- Front member of the upper ring in a welded frame for an underwater robot; 30 a year.
- It meets a corner member at each end, running back at 45°. The centre lines cross 239 mm either side of the middle. All ring members are 30 mm square outside.
- A camera bar sits on the front face, held by two horizontal M5 screws 90 mm either side of the middle, at mid-height. Each passes through a 10 mm round sleeve welded into the rail.
- Two lamps hang below on vertical 10 mm bosses, also welded in, at 184 and 206 mm either side.
- A 6.35 mm plate, 124 mm wide, is welded to the middle of the rear face, flush with the top.
- If the camera bar meets an obstacle, the thrusters push with 333 N.
- Sea water to 150 m.

The ring is 30 mm square, so I use 30 x 30 x 3 mm 6061 tube. It welds well and needs only a saw and a drill. Splitting each 45° corner evenly gives 22.5° mitres, 478 mm apart on the centre line.

The sleeves and bosses go right through, so the holes pass both walls. They are 10.2 mm, which leaves 0.1 mm all round for fitting before welding.

The push reaches the rail at the two camera holes. There the moment is 166 N x 149 mm = 25 N m. With the holes taken out of the front and back walls the section modulus is about 1,900 mm³, so the stress is 13 MPa. That is low even for 6061 softened by welding.

The part in build123d (millimetres):

```python
"""Top bow rail. The origin is on the centre line at one end, 239 mm from the middle; x runs along the rail, y to the rear, z up."""

from itertools import groupby
from math import radians, sqrt, tan
from build123d import *

SIDES = (1, -1)
UP = (0, 0, 1)
ASTERN = (0, 1, 0)
ON_BASE = (Align.CENTER, Align.CENTER, Align.MIN)
TUBE, TUBE_WALL, TUBE_R = 30, 3, 1
RAIL_X, BOW_Y, CORNER, TOP_STERN_Y, LOW_STERN_Y = 282, -545, 43, 480, 378  # centre lines
LOW_Z, TOP_Z = 145, 327
MID_POST_Y, BEAM_Y, DRAIN = -58, 37, 8
WELD_GAP = 0.1
SIDE_START, BOW_HALF = BOW_Y + CORNER, RAIL_X - CORNER
POST_LENGTH = TOP_Z - LOW_Z - TUBE
RAIL_SLEEVE_D, TRACK_BOSS_D = 10, 12  # welded through the tubes and dressed flush, so that no screw crushes one
TRACK_BOLT_Y = (-125, -30, 60, 170, 260, 350)
HEAD_X = 200
MANIFOLD_SCREW_X = 20
CLAMP_Y = (-268, 68, 414)
CAMERA_SCREW_X = 90
LAMP_X = 195
STERN_CAMERA_X = -238
BRACKET_SCREW_X = 11
GUARD_Y = -551
GUARD_SCREW_X = 6.5
BAR_ANODE_X = 125
BAR_ANODE_SCREW_X = 45


def both(*points):
    """Each point and its twin on the other side."""
    return [(s * p[0], *p[1:]) for s in SIDES for p in points]


def seat(at, up, across=None):
    return Location(Plane(origin=at, x_dir=across, z_dir=up))


def plain(d, depth, along, places, **more):
    return [dict(at=at, along=along, d=d, depth=depth, **more) for at in places]


def drill(holes):
    """Cuts the holes into the piece that is being built."""
    for _, alike in groupby(holes, lambda hole: [value for key, value in hole.items() if key not in ("at", "along")]):
        hole, *others = alike
        with Locations(*[seat(each["at"], each["along"]) for each in (hole, *others)]):
            Cylinder(hole["d"] / 2, hole["depth"], align=ON_BASE, mode=Mode.SUBTRACT)
            if "tap" in hole:
                Cylinder(hole["tap"] / 2, hole["tap_depth"], align=ON_BASE, mode=Mode.SUBTRACT)
            if "countersink" in hole:
                Cone(hole["countersink"] / 2, 0, hole["countersink"] / 2, align=ON_BASE, mode=Mode.SUBTRACT)


def on_side(y):
    return y - SIDE_START


def sleeve_holes(along, places, d=RAIL_SLEEVE_D):
    return plain(d + 2 * WELD_GAP, TUBE, along, places)


def post_drains(*places):
    return plain(DRAIN, TUBE, UP, [(x, 0, -HALF) for x in places])


HALF = TUBE / 2
BAR_ANODE_SCREWS = both(*[(BAR_ANODE_X + s * BAR_ANODE_SCREW_X, TOP_STERN_Y + HALF) for s in SIDES])
RAILS = {  # length on the centre line, mitres, holes; the inside of the ring is +y. The top ring drains through the posts, and these through the low ring.
    "top_bow_rail": (2 * BOW_HALF, 22.5, 22.5,
                     sleeve_holes(ASTERN, [(BOW_HALF + s * CAMERA_SCREW_X, -HALF, 0) for s in SIDES])
                     + sleeve_holes(UP, [(BOW_HALF + s * LAMP_X + t * BRACKET_SCREW_X, 0, -HALF) for s in SIDES for t in SIDES])),
    "low_bow_rail": (2 * BOW_HALF, 22.5, 22.5,
                     sleeve_holes(UP, [(BOW_HALF + s * GUARD_SCREW_X, GUARD_Y - BOW_Y, -HALF) for s in SIDES])
                     + plain(DRAIN, TUBE_WALL, UP, [(BOW_HALF + s * HEAD_X, 0, -HALF) for s in SIDES])),
    "corner_rail": (CORNER * sqrt(2), 22.5, 22.5, post_drains(CORNER / sqrt(2))),
    "top_side_rail": (on_side(TOP_STERN_Y), 22.5, 45,
                      sleeve_holes(UP, [(on_side(y), 0, -HALF) for y in CLAMP_Y]) + plain(DRAIN, TUBE_WALL, ASTERN, [(on_side(s * BEAM_Y), -HALF, 0) for s in SIDES])
                      + post_drains(on_side(MID_POST_Y), on_side(LOW_STERN_Y))),
    "low_side_rail": (on_side(LOW_STERN_Y), 22.5, 45, sleeve_holes(ASTERN, [(on_side(y), -HALF, 0) for y in TRACK_BOLT_Y], TRACK_BOSS_D)
                      + post_drains(on_side(MID_POST_Y), on_side(LOW_STERN_Y - DRAIN))),
    "top_stern_rail": (2 * RAIL_X, 45, 45, sleeve_holes(UP, [(RAIL_X + s * MANIFOLD_SCREW_X, 0, -HALF) for s in SIDES]
                                                        + [(RAIL_X - STERN_CAMERA_X + s * BRACKET_SCREW_X, 0, -HALF) for s in SIDES])
                       + sleeve_holes(ASTERN, [(RAIL_X + x, -HALF, 0) for x, _ in BAR_ANODE_SCREWS], TRACK_BOSS_D)),
    "low_stern_rail": (2 * RAIL_X, 45, 45, plain(DRAIN, TUBE_WALL, ASTERN, [(RAIL_X + s * HEAD_X, -HALF, 0) for s in SIDES])),
    "post": (POST_LENGTH, 0, 0, []),
}


def rail(length, start, end, holes):
    with BuildPart() as part:
        with BuildSketch(Plane.YZ.offset(-TUBE)):
            RectangleRounded(TUBE, TUBE, TUBE_R)
            Rectangle(TUBE - 2 * TUBE_WALL, TUBE - 2 * TUBE_WALL, mode=Mode.SUBTRACT)
        extrude(amount=length + 2 * TUBE)
        split(bisect_by=Plane((0, 0, 0), z_dir=(1, -tan(radians(start)), 0)))
        split(bisect_by=Plane((length, 0, 0), z_dir=(-1, -tan(radians(end)), 0)))
        drill(holes)
    return part.part


result = rail(*RAILS['top_bow_rail'])
```
